This housing carries a 27 kg servo motor on its machine and holds the front shaft bearing. We need 3,000 a year.

Take the machine's mounting face as zero, forwards positive. The machine has an IEC FF165 face: 130 mm pilot recess, at least 3.5 deep, and four M10 screws on a 165 circle at 45°. The motor's frame, 143.5 mm square, joins at -14. It has a 132 mm bore, 8 deep, and eight M6 threads, 16 deep, at (±65.5, ±42.5) and (±42.5, ±65.5). The bearing, 35 x 72 x 17, sits from -24 to -7; a flat retainer behind it takes four M4 screws on an 88 circle. A circlip for the 35 mm shaft, 44 mm across its lugs when seated and 47 mm while spread over the shaft, goes in from the front and sits against the bearing, from -7 to -5.5. A 35 x 52 x 7 shaft seal follows it. Winding ends begin at -31.

The bearing brings 1,204 N radially. The joints must stand coolant jets at about 120 °C, and nothing may stand proud of the mounting face outside the pilot.

At 3,000 a year a gravity die pays, and A356 casts tight enough to seal. All faces that locate something get about 1 mm of stock, the seal seat 3 mm, and are turned: spigot and bearing seat in one chucking, so they run true to each other, then pilot and seal seat.

The flange is 143.5 mm square, like the frame. M6 heads are 6 mm high, so their pockets are 8.5 deep and leave 5.5 mm under each head. Closed pockets would leave no wall at the flange's edge, so they open through the sides. Behind the face the casting is cored out, leaving a 7.4 mm web through the pilot. An 84 mm boss gives the bearing a wall of about 6 mm, and eight 5 mm ribs tie it to the rim. The boss ends 0.1 mm short of the bearing, so the retainer clamps the ring and not the casting. The spigot is 131.95 mm, with a groove that leaves a 2 mm O-ring 1.6 mm of height and so squeezes it by 0.4 mm.

The model, in build123d:

```python
"""Front flange."""

from math import cos, radians, sin, tan
from build123d import *

tap_drill = {3: 2.5, 4: 3.3, 5: 4.2, 6: 5.0, 12: 10.2}
pitch = {3: 0.5, 4: 0.7, 5: 0.8, 6: 1.0, 12: 1.75}
clear = {3: 3.4, 4: 4.5, 5: 5.5, 6: 6.6}
run_out = 3  # pitches of drilled hole under a blind thread
lead_in = 0.5
spigot_play = 0.05
stock = 1.0  # on the machined faces of castings
cast_draft, cast_fillet = 2, 1.5
frame_size = 143.5
half = frame_size / 2
register_d = 132
tie_screw = (65.5, 42.5)
spigot_length = 7
gland_from, gland_width, gland_depth = 2, 2.8, 1.6
flange_thickness = 14
flange_corner_r = 7
pilot_d, pilot_height = 130, 3.4
mount_circle, mount_hole = 165, 12
pocket_depth, pocket_r, pocket_flare = 8.5, 6.5, 28
flange_room_d, flange_floor_at = 120, -4
front_boss_d, flange_rib, flange_rib_at = 84, 5, -17
retainer_circle, retainer_boss_d, retainer_tap = 88, 11, 9
shaft_seal = (35, 52, 7)  # DIN 3760
seal_lip_d, bearing_relief_d = 48, 63
front_bearing = (35, 72, 17)  # 6207
front_bearing_at = -24
bearing_proud = 0.1


def polar(radius, angle):
    return radius * cos(radians(angle)), radius * sin(radians(angle))


def turned(point, angle):
    return tuple(Vector(point).rotate(Axis.Z, angle))[:2]


def eightfold(point):
    """A point beside one corner of the square, and its seven mirror images."""
    return [turned(p, angle) for angle in range(0, 360, 90) for p in (point, point[::-1])]


def half_section(points):
    """A face of (radius, z) points, to revolve about Z."""
    with BuildSketch(Plane.XZ) as section:
        Polygon(*points, align=None)
    return section.sketch


def tapped(size, depth):
    """The room of a blind tapped hole, from z = 0 down."""
    with BuildPart() as hole:
        core, floor = tap_drill[size] / 2, depth + run_out * pitch[size]
        revolve(half_section([(0, 0), (size / 2, 0), (size / 2, -depth), (core, -depth), (core, -floor), (0, -floor - core * tan(radians(20)))]), Axis.Z)
    return hole.part


def underside(points, z):
    """Places on a face that looks toward -Z."""
    return [Location((x, y, z), (180, 0, 0)) for x, y in points]


def edges_at(part, z, d=None):
    """The round edges at one height; with d, only those near that diameter."""
    edges = part.edges().filter_by(GeomType.CIRCLE).filter_by_position(Axis.Z, z - 0.01, z + 0.01)
    return [edge for edge in edges if d is None or abs(edge.radius - d / 2) < 2 * stock]


mount_holes = [polar(mount_circle / 2, angle) for angle in range(45, 360, 90)]
retainer_screws = [polar(retainer_circle / 2, angle) for angle in range(45, 360, 90)]


def spigot_profile(face, way):
    """A spigot with its O-ring gland and lead-in: (radius, z) from the joint face to the tip."""
    r, root = (register_d - spigot_play) / 2, register_d / 2 - gland_depth
    steps = [(r, 0), (r, gland_from), (root, gland_from), (root, gland_from + gland_width), (r, gland_from + gland_width),
             (r, spigot_length - lead_in), (r - lead_in, spigot_length)]
    return [(radius, face + way * z) for radius, z in steps]


def screw_pocket():
    """The open pocket round one of the flange's tie screws."""
    x, y = tie_screw
    with BuildPart() as pocket:
        with BuildSketch(Plane.XY.offset(-pocket_depth)):
            with BuildLine():
                back = CenterArc(tie_screw, pocket_r, 80, 145)
                Polyline(back @ 1, (half, pocket_flare), (half + pocket_r, pocket_flare), (half + pocket_r, y + pocket_r), back @ 0)
            make_face()
        extrude(amount=pocket_depth + 2 * stock, taper=-cast_draft)
    return pocket.part


def flange_casting():
    back, boss_end = -flange_thickness - stock, front_bearing_at + bearing_proud - stock
    tip = back - spigot_length
    with BuildPart() as casting:
        with BuildSketch(Plane.XY.offset(back)):
            RectangleRounded(frame_size, frame_size, flange_corner_r)
        extrude(amount=flange_thickness + 2 * stock, taper=cast_draft)
        with PolarLocations(0, 4):
            add(screw_pocket(), mode=Mode.SUBTRACT)
            add(screw_pocket().mirror(Plane.XZ), mode=Mode.SUBTRACT)
        with BuildSketch(Plane.XY.offset(stock)):
            Circle(pilot_d / 2 + stock)
        extrude(amount=pilot_height, taper=cast_draft)
        with BuildSketch(Plane.XY.offset(back)):
            Circle(register_d / 2 + stock)
        extrude(amount=-spigot_length, taper=cast_draft)
        # Cored room, bearing boss, screw bosses and ribs
        with BuildSketch(Plane.XY.offset(tip)):
            Circle(flange_room_d / 2)
        extrude(amount=flange_floor_at - tip, taper=cast_draft, mode=Mode.SUBTRACT)
        with BuildSketch(Plane.XY.offset(boss_end)):
            Circle(front_boss_d / 2)
        extrude(amount=flange_floor_at - boss_end, taper=-cast_draft)
        fillet(edges_at(casting, flange_floor_at), 2 * cast_fillet)
        with BuildSketch(Plane.XY.offset(boss_end)):
            with Locations(retainer_screws):
                Circle(retainer_boss_d / 2)
        extrude(amount=-boss_end, taper=-cast_draft)
        with BuildSketch(Plane.XY.offset(flange_rib_at)):
            with PolarLocations((flange_room_d + front_boss_d) / 4, 8):
                Rectangle((flange_room_d - front_boss_d) / 2 + 2, flange_rib)
        extrude(amount=-flange_rib_at, taper=-cast_draft)
        shoulder = front_bearing_at + front_bearing[2] - stock
        with BuildSketch(Plane.XY.offset(boss_end)):
            Circle(front_bearing[1] / 2 - stock)
        extrude(amount=shoulder - boss_end, taper=cast_draft, mode=Mode.SUBTRACT)
        for z, d in ((stock, pilot_d), (back, register_d), (shoulder, front_bearing[1])):
            fillet(edges_at(casting, z, d), cast_fillet)
        with BuildSketch(Plane.XY.offset(shoulder)):
            Circle(seal_lip_d / 2 - stock)
        extrude(amount=pilot_height + stock - shoulder, taper=cast_draft, mode=Mode.SUBTRACT)
    return casting.part


def front_bearing_bore():
    """Bearing seat, relief and the lip behind the seal: (radius, z) from the boss's end."""
    seat, boss_end, shoulder = front_bearing[1] / 2, front_bearing_at + bearing_proud, front_bearing_at + front_bearing[2]
    return [(seat + lead_in, boss_end), (seat, boss_end + lead_in), (seat, shoulder), (bearing_relief_d / 2, shoulder),
            (bearing_relief_d / 2 - lead_in, shoulder + lead_in), (seal_lip_d / 2, shoulder + lead_in)]


def seal_bore():
    seat, floor = shaft_seal[1] / 2, pilot_height - shaft_seal[2]
    return [(seat + lead_in, pilot_height), (seat, pilot_height - 2 * lead_in), (seat, floor), (seal_lip_d / 2, floor)]


far, boss_end = frame_size, front_bearing_at + bearing_proud
tip, room = -flange_thickness - spigot_length, flange_room_d / 2 - stock
with BuildPart() as flange:
    add(flange_casting())
    # Mounting face, pilot and bores
    revolve(half_section([(far, 0), (pilot_d / 2, 0), (pilot_d / 2, pilot_height - lead_in), (pilot_d / 2 - lead_in, pilot_height),
                          (0, pilot_height), (0, far), (far, far)]), Axis.Z, mode=Mode.SUBTRACT)
    revolve(half_section([(0, boss_end), *front_bearing_bore(), *reversed(seal_bore()), (0, pilot_height)]), Axis.Z, mode=Mode.SUBTRACT)
    # Joint face, spigot and the end of the boss
    revolve(half_section([(far, -flange_thickness), *spigot_profile(-flange_thickness, -1), (room, tip), (room, boss_end),
                          (0, boss_end), (0, -far), (far, -far)]), Axis.Z, mode=Mode.SUBTRACT)
    with Locations(mount_holes):
        Hole(mount_hole / 2)
    with Locations(eightfold(tie_screw)):
        Hole(clear[6] / 2)
    with Locations(underside(retainer_screws, boss_end)):
        add(tapped(4, retainer_tap), mode=Mode.SUBTRACT)

result = flange.part
```
